- Joins a mower's blade to the motor's spindle.
- Datum: the blade's lower face on the axis, z up.
- Spindle: 10 mm, coming down to z = 6, with an M5 thread 12 deep in its end. A cross pin of 3 × 20, a slotted spring pin to ISO 8752, passes through it at z = 21; where it is free it measures 3.3 to 3.5 mm across.
- Blade: 2 mm thick, centre hole 20.2, four 5.5 holes on a 38 circle. It is changed often, from below.
- Above z = 18, screw heads leave only a radius of 16 mm free, and above z = 22.5 the blade shield's lugs leave only 15 mm; the motor's mount begins at z = 25.
- Turns at 3,000 rpm with up to 1.2 N m, and stops hard when the blade meets a root.
- Wet grass and sap.
- Yearly need: 3,000.

At 3,000 rpm the blade must run true, so everything that centres it is turned about one axis, from 6061-T6 bar, which is light and doesn't rust.

A spigot of 20 mm centres the blade and ends 0.2 mm short of its lower face, so the blade clamps against the flange and not the spigot. The flange is 50 mm across and 8 thick, which gives the four M5 threads a depth of 8 mm in aluminium, useful when they are undone often.

Above it a neck of 24 mm passes between the screw heads. The torque goes through the cross pin, which lies in a slot 3.6 wide and 4 deep across the neck's top: 1.2 N m puts about 80 N on each side. The pin's ends stand out of the spindle and can spring open to 3.5 mm: a slot of 3.2 mm would be 0.3 mm too narrow for them, and the hub might not go on, while 3.6 mm leaves them 0.1 mm. One M5 screw from below, through a floor 5.8 mm thick, only holds the hub up and carries no torque, so a sudden stop can't unscrew it.

The model, in CadQuery:

```python
"""Blade hub."""

import cadquery as cq

CLEAR = {2.9: 3.2, 3: 3.4, 3.5: 3.9, 4: 4.5, 4.2: 4.6, 5: 5.5, 6: 6.6}
BLADE_T = 2
HUB_SPIGOT, HUB_PCD, HUB_FLANGE_D, HUB_FLANGE_TOP, HUB_D, HUB_TOP = 20, 38, 50, 10, 24, 23
HUB_SLOT = (3.6, 4)  # the spring pin's free ends open to 3.5
SPINDLE_D, SPINDLE_FOOT = 10, 6


def turning(points):
    """A section of (radius, height) revolved about z."""
    return cq.Workplane("XZ").polyline(points).close().revolve(360, (0, 0, 0), (0, 1, 0))


HUB_SECTION = [(0, 0.2), (HUB_SPIGOT / 2 - 0.4, 0.2), (HUB_SPIGOT / 2, 0.6), (HUB_SPIGOT / 2, BLADE_T), (HUB_FLANGE_D / 2 - 0.5, BLADE_T), (HUB_FLANGE_D / 2, BLADE_T + 0.5),
               (HUB_FLANGE_D / 2, HUB_FLANGE_TOP - 0.5), (HUB_FLANGE_D / 2 - 0.5, HUB_FLANGE_TOP), (HUB_D / 2, HUB_FLANGE_TOP), (HUB_D / 2, HUB_TOP - 0.5), (HUB_D / 2 - 0.5, HUB_TOP), (0, HUB_TOP)]

spindle = turning([(0, SPINDLE_FOOT), (SPINDLE_D / 2, SPINDLE_FOOT), (SPINDLE_D / 2, HUB_TOP - 0.5), (SPINDLE_D / 2 + 0.5, HUB_TOP), (0, HUB_TOP)])
spindle_screw = cq.Workplane("XY").circle(CLEAR[5] / 2).extrude(SPINDLE_FOOT)
blade_screws = (
    cq.Workplane("XY", origin=(0, 0, BLADE_T))
    .polarArray(HUB_PCD / 2, 45, 360, 4)
    .circle(5 / 2)
    .extrude(HUB_FLANGE_TOP - BLADE_T)
)
slot = cq.Workplane("XY", origin=(0, 0, HUB_TOP)).rect(HUB_D, HUB_SLOT[0]).extrude(-HUB_SLOT[1])

hub = turning(HUB_SECTION).cut(spindle).cut(spindle_screw).cut(blade_screws).cut(slot)

result = hub
```
